A bought ball-spline nut, 15 mm across and 25 long, has to be held true in the nose of a turning sleeve. The sleeve's bore is 17.8 and its end face is the datum; the nut reaches from 20.5 inside it to 4.5 outside. A ring with a 20 x 0.5 thread, 19.46 in the core, screws over the nose and clamps this part against the end face; its front hole is 15.3. A return spring, 15.2 inside and 17 outside, pushes on the part's inner end with up to 10.5 N, 12 mm inside. A 2.5 mm pin, 5 mm inside, keys sleeve, part and nut. It carries 0.1 N m, 94 N of outward thrust in test, and a 50 N knock 52 mm outside. Three hundred are made a year.

Since the nozzle's run-out starts here, seat and bore have to share an axis. I turn the seat, flange and bore in one chucking from 303 stainless, then grind the seat on a mandrel in the bore. A seat that runs square into the flange leaves the wheel no room to run out. The sleeve's mouth is bevelled only 0.15 deep, so any larger radius left in that corner holds the flange off the end face. So the seat ends in a groove against the flange, 0.5 wide and 0.2 deep, turned in the same chucking.

The bore is 15.02, a film's width over the nut, which is bonded in. The seat is 17.79 across and, with its groove, 12 mm long, and stops where the spring needs its face; the wall of 1.4 mm gives the wire a full ring to sit on. A knock makes 50 × 52 = 2,600 N mm. Over the 11.5 mm of seat that the groove leaves, that alone is a couple of 226 N, and the clamped flange helps.

The flange is 19.3 across, just under the ring's thread core, and 1.5 thick. It takes the thrust and sets the depth. One radial hole of 2.5 mm lets the key pin through to the nut.

The part in CadQuery (millimetres):

```python
"""Nut carrier. The spline's nut is bonded into it, and cures in a jig that holds the spindle's nose true to the carrier's seat within 0.015. The return spring sits on its inner end.

That end is z = 0, 12 inside the sleeve's end face, and z runs outward. A size that ends in _AT is measured outward from the motor's face, which lies 44 behind the sleeve's end face.
"""

import cadquery as cq
from math import cos, radians, sin

STROKE = 10
BREAK = 0.3  # edge break and least lead-in
NOSE_AT = 44
FLOOR_AT = 10.3
NOSE_BORE = 17.8
BUMPER_T = 0.5
PISTON_AT = FLOOR_AT + BUMPER_T
HEAD_L = 2.2
NUT_AT = PISTON_AT + HEAD_L + BUMPER_T + STROKE
NUT_D = 15
NUT_L = 25
KEYWAY = (8.5, 2.5, 1.5)
CARRIER_AT, CARRIER_D, CARRIER_BORE, FLANGE_D, FLANGE_T = 32, NOSE_BORE - 0.01, NUT_D + 0.02, 19.3, 1.5
CARRIER_SEAT_L = NOSE_AT - CARRIER_AT
CARRIER_L = CARRIER_SEAT_L + FLANGE_T
SEAT_RELIEF_W, SEAT_RELIEF_DEPTH = 0.5, 0.2  # groove against the flange, where the grinding wheel runs out
CARRIER_OUT = [(CARRIER_D - 2 * BREAK, 0), (CARRIER_D, BREAK), (CARRIER_D, CARRIER_SEAT_L - SEAT_RELIEF_W),
               (CARRIER_D - 2 * SEAT_RELIEF_DEPTH, CARRIER_SEAT_L - SEAT_RELIEF_W), (CARRIER_D - 2 * SEAT_RELIEF_DEPTH, CARRIER_SEAT_L), (FLANGE_D, CARRIER_SEAT_L), (FLANGE_D, CARRIER_L - BREAK), (FLANGE_D - 2 * BREAK, CARRIER_L)]
CARRIER_IN = [(CARRIER_BORE + BREAK, 0), (CARRIER_BORE, BREAK), (CARRIER_BORE, CARRIER_L)]
KEY_D = KEYWAY[1]
KEY_TURN = 180
KEY_AT = NUT_AT + (NUT_L + KEYWAY[0] - KEY_D) / 2


def half_section(outside, inside):
    """Half of a round piece's section, on the XZ plane."""
    points = [(d / 2, z) for d, z in [*outside, *reversed(inside)]]
    return cq.Workplane("XZ").polyline(points).close()


def radial(z, turn, r):
    """A plane that faces outward from a round piece's axis."""
    way = cq.Vector(cos(radians(turn)), sin(radians(turn)), 0)
    return cq.Plane(origin=way * r + cq.Vector(0, 0, z), xDir=(0, 0, 1), normal=way)


key_hole = cq.Workplane(radial(KEY_AT - CARRIER_AT, KEY_TURN, 0)).circle(KEY_D / 2).extrude(FLANGE_D)

result = half_section(CARRIER_OUT, CARRIER_IN).revolve(360, (0, 0, 0), (0, 1, 0)).cut(key_hole)
```
